A battery main switch sits behind the rear panel of an outdoor rover, with its handle outside. Rain runs down that panel, and the electronics are right behind it. Something has to seal the joint between switch and panel.

All positions are from the handle's axis:
- The switch's seat is flat, 52 x 46 mm, with 6 mm corner radii. Its neck is 22 mm across.
- The panel is 3 mm aluminium, painted, with a 23 mm hole for the neck.
- Two M4 x 10 screws, 20 mm to each side, go through 4.5 mm holes in the panel into the switch. At least 4.5 mm of their thread must engage.
- The switch must not rock when its handle is turned.
- Ten are needed a year.

Two screws do all the pressing, so the seal has to work at a modest squeeze and still give the switch a firm seat. Soft foam would let it rock. I use solid EPDM rubber, which stands rain and sunlight, cut flat from 2 mm sheet.

The screws can't squeeze it by a fifth, to 1.6 mm. Its face is 1910 mm2 and its free edges are 286 mm long and 2 mm high, which gives a shape factor of 1910 / 572 = 3.3. Between dry faces that grip it, rubber of 60 Shore A then has a modulus of about 4.45 x (1 + 2 x 0.57 x 3.3^2) = 60 MPa. A fifth would take 0.2 x 60 x 1910 = 23,000 N, and two M4 screws give 6000 N at the very most. That is a squeeze of 5%, or 0.1 mm, at best, and less away from the screws: a firm seat, but too little to count on over uneven paint. So once the screws are tight, a bead of neutral-cure silicone sealant goes all round the seat's edge, over the rubber from panel to switch. The gasket's faces stay dry, as wet sealant would let the screws press the rubber out sideways. Even with the rubber at its full 2 mm, the screws keep 10 - 3 - 2 = 5 mm of thread in the switch.

The outline follows the whole 52 x 46 mm seat, so the load spreads and no edge overhangs. A 23 mm hole matches the panel's, and two 4.5 mm holes pass the screws. Between neck and screw holes there is 6.25 mm of rubber, and 3.75 mm outside them, so water is stopped on both sides of each screw.

CAD program (build123d, mm):

```python
"""Switch gasket. Between the main switch and the panel, dry, with a bead of sealant round its edge"""

from build123d import *

CLEAR = {3: 3.4, 4: 4.5, 5: 5.5, 6: 6.6, 8: 9}  # ISO 273 medium
SWITCH_BODY = (52, 46)
SWITCH_HOLE = 23
SWITCH_SCREWS = (40, 0)
SWITCH_SEAL = (2, 1.6)
HIGH = (Align.CENTER, Align.CENTER, Align.MAX)
SIDES = (-1, 1)


def grid(spacing, at=(0, 0)):
    """The corners of a screw pattern; two spots if one spacing is 0."""
    return sorted({(at[0] + i * spacing[0] / 2, at[1] + j * spacing[1] / 2) for i in SIDES for j in SIDES})


def holes(face, spots, d, depth):
    """Holes that go down from a plane."""
    with Locations(*[face.location * Pos(*spot) for spot in spots]):
        Cylinder(d / 2, depth, align=HIGH, mode=Mode.SUBTRACT)


def rounded(plane, width, height, radius, at=(0, 0)):
    with BuildSketch(plane) as sketch:
        with Locations(at):
            RectangleRounded(width, height, radius)
    return sketch.sketch


with BuildPart() as gasket:
    extrude(rounded(Plane.XY, *SWITCH_BODY, 6), -SWITCH_SEAL[0])
    holes(Plane.XY, [(0, 0)], SWITCH_HOLE, SWITCH_SEAL[0])
    holes(Plane.XY, grid(SWITCH_SCREWS), CLEAR[4], SWITCH_SEAL[0])

result = gasket.part
```
